- Brings a switch's handle back through 34° of free movement between its driver and the star wheel. 20,000 a year.
- Torque on the driver: at least 0.2 Nm at rest, at most 0.5 Nm after 34°, so that the hand hardly feels it.
- Datum: shaft axis and the floor of the star wheel's recess. Angles are anticlockwise from three o'clock, seen from the front.
- Recess: 20.4 mm across, round the driver's 15 mm hub.
- Driver arm: 6 mm wide, centred at 153° at rest, 7.6 to 11.1 mm above the floor. It turns clockwise against the spring and must be pushed back anticlockwise.
- Star wheel: a pocket opens from the recess toward nine o'clock. Its upper wall is straight, 9.65 mm above the axis, and ends 12 mm to the left of it.
- A fixed cover lies 11.1 mm above the floor and must not be rubbed. The star wheel has 0.2 mm of play toward it.
- Greased, inside a closed body.

The space is a narrow ring round a hub, and the load is a small torque over 34°. A torsion spring fits that, bent from 1.5 mm spring steel wire in one run.

- **Coils.** There are 2.84 turns at 17.8 mm mean diameter. The rate is 206,000 x 1.5⁴ / (64 x 17.8 x 2.84) = 320 N·mm per radian. Fitted with 40° of preload it gives 0.22 Nm at rest and 0.42 Nm after 34°. The model shows it fitted at rest. It must be wound with 2.73 turns at 18.5 mm mean diameter, so that the free hook stands 40° further anticlockwise; wound as drawn, it would have no preload.
- **Hand.** The coils are left-handed, so the driver winds them tighter. Their inside shrinks from 16.3 to about 15.7 mm and still clears the 15 mm hub.
- **Tail.** It runs straight for 10 mm and bears on the pocket's wall, so the star needs no hole or clip.
- **Hook.** The other end turns up parallel to the shaft and lies against the arm's clockwise flank. Its straight end is 1.5 mm long and stops 1.1 mm below the cover, which leaves 0.9 mm with the star wheel fully forward. A straight end of 2.5 mm would stop only 0.1 mm below the cover, and the star wheel's play of 0.2 mm would let it rub. The shorter hook still reaches 2.4 mm up the arm's flank.

At full wind the wire sees 32 x 420 / (π x 1.5³) = 1,270 MPa, which calls for hard-drawn or tempered spring wire.

The model, in build123d:

```python
"""Handle spring, drawn as fitted at rest; free, its coils turn through 40° less."""

from build123d import *

TWIST_WIRE = 1.5
TWIST_R = 8.9
TWIST_PITCH = 1.55
TWIST_ANGLE = 1022
TWIST_TAIL, TWIST_BEND, TWIST_HOOK, TWIST_Z = 10, 3, 1.5, 1  # the hook ends 1.1 below the cover


def twist_path():
    """A tail that lies in the star wheel, left-hand coils, and a hook round one of the driver's arms."""
    with BuildLine() as path:
        coils = Helix(TWIST_PITCH, TWIST_PITCH * TWIST_ANGLE / 360, TWIST_R, lefthand=True)
        Line(coils @ 0 - (coils % 0) * TWIST_TAIL, coils @ 0)
        bend = TangentArc(coils @ 1, coils @ 1 + (coils % 1 + Vector(0, 0, 1)) * TWIST_BEND, tangent=coils % 1)
        Line(bend @ 1, bend @ 1 + Vector(0, 0, TWIST_HOOK))
    return Pos(0, 0, TWIST_Z) * Rot(0, 0, 90) * path.wire()


path = twist_path()
with BuildPart() as spring:
    with BuildSketch(Plane(path @ 0, z_dir=path % 0)):
        Circle(TWIST_WIRE / 2)
    sweep(path=path, is_frenet=True)

result = spring.part
```
